- Turns a lead screw's rotation into the straight push that moves a pipette's pistons.
- Datum: the end face of the piston rod at home; x runs toward the screw.
- Rod: 6.97 mm head with a 2.5 mm hex socket. A spring keeps it against the plunger; the push reaches 37 N. At home it also turns against the plunger under 27 N, and should turn easily.
- Travel: x −2.5 to +14.5 from home.
- Screw: M4 x 1, greased, threaded from x 19 to 45. It turns in place and needs up to 15 N mm.
- Guide: a 7 mm bore round the rod, ending at x 18.
- Handle: a 2.3 mm groove between ribs, 6 to 7.2 mm from the axis. Fixed stops at x 22 and 44 start 5.7 mm from the axis; the wall is at 10.4 mm.
- Opposite the groove, the motor's side lies 5 mm from the axis.
- 5,000 a year.

Three things meet here: a thread, a sliding guide and a face on which the rod turns. Acetal runs well in all three, so one moulding does the work of nut and push tube.

The thread fills the last 8 mm of a 29.5 mm body and stays on the screw over the whole travel. At 37 N its shear is about 37 / (3.14 x 4 x 8 / 2) = 0.7 MPa. It is tapped after moulding. The rest is hollow, 21.5 mm deep, because the screw's end comes up to 17 mm through the nut.

The body is 6.8 mm across in the 7 mm guide, and at least 3.5 mm of it stays inside. Its small end face keeps the turning rod's drag low: 27 N x 0.25 friction x 2.75 mm = 19 N mm.

A 2 mm wing in the groove stops rotation, with 15 / 6 = 2.5 N on the rib. It is 5 mm long and also meets the stops at both ends of the travel.

The model, in FreeCAD:

```python
"""Plunger."""

import FreeCAD as App
import Part
from FreeCAD import Vector

LEAD_D = 4
PLUNGER_L = 29.5
PLUNGER_D = 6.8
NUT_D = 8
NUT_L = 8
WING_L = 5

X = Vector(1, 0, 0)


def plunger_bore(nut_d):
    step = PLUNGER_L - NUT_L
    taper = Part.makeCone(2.35, 2.15, step, Vector(0, 0, 0), X)
    nut = Part.makeCylinder(nut_d / 2, NUT_L, Vector(step, 0, 0), X)
    return taper.fuse(nut)


nut_d = LEAD_D

p = Part.makeCylinder(PLUNGER_D / 2, PLUNGER_L, Vector(0, 0, 0), X)
p = p.makeChamfer(0.25, [e for e in p.Edges if e.CenterOfMass.x < 0.01])
head = Part.makeCylinder(NUT_D / 2, WING_L, Vector(PLUNGER_L - WING_L, 0, 0), X)
wing = Part.makeBox(WING_L, 9, 2, Vector(PLUNGER_L - WING_L, 0, -1))
p = p.multiFuse([head, wing]).removeSplitter()
p = p.cut(plunger_bore(nut_d))

result = p.removeSplitter()
Part.show(result)
```
